Both ends of a folding arm's hinge on a hand-held stabiliser are open holes that show a pin's head on one side and its nut on the other; each needs a cover that looks and feels like metal. From the hinge's middle, the round seat in the plastic cheek is 14.1 mm across with its floor at 9.6 mm, the cheek's outer face is at 10.1 mm, and the pin's head reaches 9.4 mm. On the head's side a sprung slider works round the pin, in a 10.5 mm hole with keyways out to 12.4 mm across, and comes out to 9.45 mm at each folding. The cover turns with nothing and carries nothing, but thumbs rub it at each folding. It is never removed in use. One million are needed a year.

A metal feel at a million a year points to zinc die casting, tumbled and nickel-plated. Plated plastic would look the same but feel warm and light.

The cap is a plain solid disc, 14 mm across, with 0.05 mm of room all round in its seat. It is 1.15 mm thick and lies on 0.05 mm of glue on the seat's floor. Its flat back clears the pin's head by 0.25 mm and the slider at its furthest by 0.2 mm, so it never rests on either and can't be pushed off by them. On the head's side the glue goes on in short strokes along the seat's wall, only between the keyways, where the floor is 1.8 mm wide. Outside the keyways just 0.85 mm of floor is left, and glue pressed out into them would jam the slider.

The seat is only 0.5 mm deep, so the disc stands 0.7 mm proud and shows as a metal button. The part that stands out is bevelled, 1 mm inward over the last 0.45 mm, so that a thumb or a pocket's lining slides over it. The cap is round and the two seats are alike, so one casting serves both ends and needs no aligning.

The part in build123d (millimetres):

```python
"""Hinge cap."""

import math
from build123d import *

GLUE = 0.05
CAP_D, CAP_Y = 14, (9.6, 10.8)


def sin(a):
    return math.sin(math.radians(a))


def cos(a):
    return math.cos(math.radians(a))


def outline(corners, plane=Plane.XY):
    """A closed wire through (u, v) or (u, v, corner radius)."""
    at, turns = [Vector(c[0], c[1]) for c in corners], []
    for k, c in enumerate(corners):
        a, b = (at[k - 1] - at[k]).normalized(), (at[(k + 1) % len(at)] - at[k]).normalized()
        half, r = a.get_angle(b) / 2, c[2] if len(c) > 2 else 0
        turns.append([at[k] + a * (r * cos(half) / sin(half)), at[k] + (a + b).normalized() * (r / sin(half) - r), at[k] + b * (r * cos(half) / sin(half))] if r else [at[k]])
    edges = []
    for turn, following in zip(turns, turns[1:] + turns[:1]):
        if len(turn) == 3:
            edges.append(Edge.make_three_point_arc(*turn))
        if (following[0] - turn[-1]).length > 1e-6:
            edges.append(Edge.make_line(turn[-1], following[0]))
    return Wire([plane * e for e in edges])


def turned(corners):
    """A body of revolution about z through (r, z)."""
    return Solid.revolve(Face(outline(corners, Plane.XZ)), 360, Axis.Z)


low, high = CAP_Y[0] + GLUE, CAP_Y[1]
with BuildPart() as cap:
    add(turned([(0, low), (CAP_D / 2, low), (CAP_D / 2, high - 0.45), (CAP_D / 2 - 1, high), (0, high)]))

result = cap.part
```
